- A dark trim panel on the left front of a white, rounded plastic head. It is there for looks only, and its fixing mustn't show.
- Datum: the head's middle; x left, y up, z forward, with the shell's seam at z 0.
- Shell surface at mid-height: x = 118a − 1.83a³b and z = 105b, where a^2.6 + b^2.6 = 1. It shrinks to nothing at y ±123 with an exponent of 2.9.
- At the seam the panel meets another one, which reaches y ±61 there and stands 2 mm proud of the shell.
- Muzzle ring: 142 mm across, centred at x 0, y −17. The panel runs up to it.
- Fixing point in the shell: a round recess at x 91, y 0, with its floor at z 66 and a pilot for a 2.9 mm screw. It is 16.9 mm wide at the floor and widens forward by 1° a side.
- A soft plug, 13.4 mm across at its foot before it is squeezed in, must close over the screw's head.
- No load but handling. 30,000 a year.

The panel only has to follow the shell, stay put and leave no screw in sight. ABS moulds to a good surface, and a skin 1.85 mm thick, 0.15 mm off the shell, brings its face level with the neighbour's at 2 mm.

One screw holds it. Around that point the skin dips into a well that fits the shell's recess. The well has a 2 mm floor at z 66 to 68 with a 3.3 mm hole, and a 13 mm bore above it for the plug. The well locates the panel sideways. The curved shell and the edge along the muzzle ring, at most 0.5 mm away, keep it from turning about the screw.

The outline is 122 mm high at the seam, to match the neighbour, and narrows toward the front, where the ring cuts it off. Nothing but looks sets the curve between. The mould parts along the inner face, so the visible side has no parting line across it, and the gate's scar lies on the edge at the seam. The neighbour's edge lies at z 0. If this one did too, a scar or a panel moulded slightly long would hold the head's seam open, so it is set back 0.3 mm, to z 0.3, and the gate is trimmed flush.

CAD program (CadQuery, mm):

```python
"""Left front panel."""

import math
import cadquery as cq

THIN = 2.0
CLEAR = 3.3
HEAD_HALF, HEAD_HIGH, HEAD_FRONT = 118, 123, 105
PLAN_FULL, SIDE_FULL, SEAM_DRAFT = 2.6, 2.9, 1.0  # 2 would be an ellipse
MUZZLE_Y = -17
RING_R = 71
PANEL_GAP, PANEL_OUT = 0.15, 2.0
PANEL_FRONT = [(0.3, 61), (20, 57), (40, 48), (60, 39.5), (80, 32), (100, 27.5), (112, 26)]  # z, y of the upper edge; it starts 0.3 clear of the neighbour, which ends at z 0
PLUG_X, PLUG_D, PLUG_Z = 91, 13, 68


def sin(angle):
    return math.sin(math.radians(angle))


def cos(angle):
    return math.cos(math.radians(angle))


def tan(angle):
    return math.tan(math.radians(angle))


def post(d, at, z0, z1, draft):
    """A round post or core pin of diameter d at z0, which narrows toward z1; a negative draft widens it."""
    if not draft:
        return cq.Workplane("XY", origin=(*at, z0)).circle(d / 2).extrude(z1 - z0)
    cone = cq.Solid.makeCone(d / 2, d / 2 - (z1 - z0) * tan(draft), z1 - z0, cq.Vector(*at, z0))
    return cq.Workplane(obj=cone)


def squircle(angle, full):
    reach = (abs(cos(angle)) ** full + abs(sin(angle)) ** full) ** (-1 / full)
    return reach * cos(angle), reach * sin(angle)


def skin(grow=0.0):
    """The front half of the head's body, lofted through level sections; it runs a little past the seam."""
    deep, half = HEAD_FRONT + grow, HEAD_HALF + grow
    plan = [(half * x - math.copysign(1, x) * abs(x) ** 3 * deep * z * tan(SEAM_DRAFT), deep * z) for z, x in (squircle(a, PLAN_FULL) for a in range(-90, 91, 10))]
    plan = [(-half - 0.2, -12), *plan, (half + 0.2, -12)]
    sections = []
    for wide, high in (squircle(a, SIDE_FULL) for a in range(-77, 78, 7)):
        points = [cq.Vector(x * wide, high * (HEAD_HIGH + grow), z * wide) for x, z in plan]
        sections.append(cq.Wire.assembleEdges([cq.Edge.makeSpline(points), cq.Edge.makeLine(points[-1], points[0])]))
    return cq.Workplane(obj=cq.Solid.makeLoft(sections))


def panel_prism(edge, side):
    """All that lies inside a panel's outline, on the left (1) or right (-1)."""
    lower = [(z, -y) for z, y in reversed(edge)]
    return (
        cq.Workplane("ZY")
        .spline(edge)
        .lineTo(*lower[0])
        .spline(lower[1:], includeCurrent=True)
        .close()
        .extrude(-side * 130)
    )


side = 1

at = (side * PLUG_X, 0)
panel = (
    skin(PANEL_OUT)
    .cut(skin(PANEL_GAP).cut(post(PLUG_D + 3.6, at, PLUG_Z - THIN, 100, -1)))
    .intersect(panel_prism(PANEL_FRONT, side))
    .cut(post(2 * RING_R + 1, (0, MUZZLE_Y), 60, 120, 0))
    .cut(post(PLUG_D, at, PLUG_Z, 100, -0.5))
    .cut(post(CLEAR, at, PLUG_Z - 3, PLUG_Z, 0))
)

result = panel
```
